Design the wall that closes the upper end of a welded vacuum valve body and holds the stop against which the gate plates land. It fills an opening of 220 × 40 mm between 4 mm front and rear panels and 5 mm side walls, flush with their top edges 115 mm above the port axis, with vacuum-tight joints that trap no gas. The stop, 46 mm wide, bears on its underside 103 mm above the port axis and is held by two M4 screws 32 mm apart, 5 mm behind the body's mid-plane, which reach 5.2 mm into the wall; a drive stalled at 7 bar pushes the stop upward with 1 kN, the inside sees 1e-8 mbar and a 150 °C bake, and production is 300 a year.

This wall needs depth for two threads, yet an edge thin enough to weld through. It is therefore milled from 304 with two thicknesses.

The middle, 210 × 30 mm, is 12 mm thick and brings the stop's face to the required height. The M4 holes are drilled 8.5 mm deep and leave 3.5 mm of solid metal, so no thread can leak to the air.

Round the middle runs a rim 5 mm wide and 4 mm thick, as thin as the panels. The seam melts through its full depth, and the open step behind it holds no gas.

The rim also carries the stop's load. With 1 kN acting 15 mm from the rear panel, the clamped edge takes 1,000 × 15 × 25² / 40² = 5.9 N·m. Over 46 mm of rim that is about 48 MPa, far below yield.

The part in CadQuery (millimetres):

```python
"""Top wall, drawn upside down: z = 0 is its outer face, 115 above the port axis.

Z points down into the body, and -Y to the rear.
"""

import cadquery as cq

BODY_W = 230
BODY_T = 48
PANEL_T = 4
WEB_T = 5
ROOM_W, ROOM_T = BODY_W - 2 * WEB_T, BODY_T - 2 * PANEL_T
TOP_T, TOP_RIM = 12, 5  # the top wall's rim is as thin as a panel
STOP_Y, STOP_SCREWS = 5, [(-16, 0), (16, 0)]
STOP_TAP = (4, 7, 8.5)
CORE = {2: 1.6, 3: 2.5, 4: 3.3, 5: 4.2, 6: 5, 8: 6.8, 16: 14.5}  # tap drills
ON_BASE = (True, True, False)


def tapped(wp, points, size, thread, drilled):
    """Feature: blind tapped holes down from points on the workplane."""
    return (
        wp.pushPoints(points)
        .hole(CORE[size], drilled)
        .pushPoints(points)
        .hole(size, thread)
    )


p = (
    cq.Workplane("XY")
    .box(ROOM_W, ROOM_T, PANEL_T, centered=ON_BASE)
    .union(
        cq.Workplane("XY").box(
            ROOM_W - 2 * TOP_RIM, ROOM_T - 2 * TOP_RIM, TOP_T, centered=ON_BASE
        )
    )
)
top = p.copyWorkplane(cq.Workplane("XY", origin=(0, -STOP_Y, TOP_T)))

result = tapped(top, STOP_SCREWS, *STOP_TAP)
```
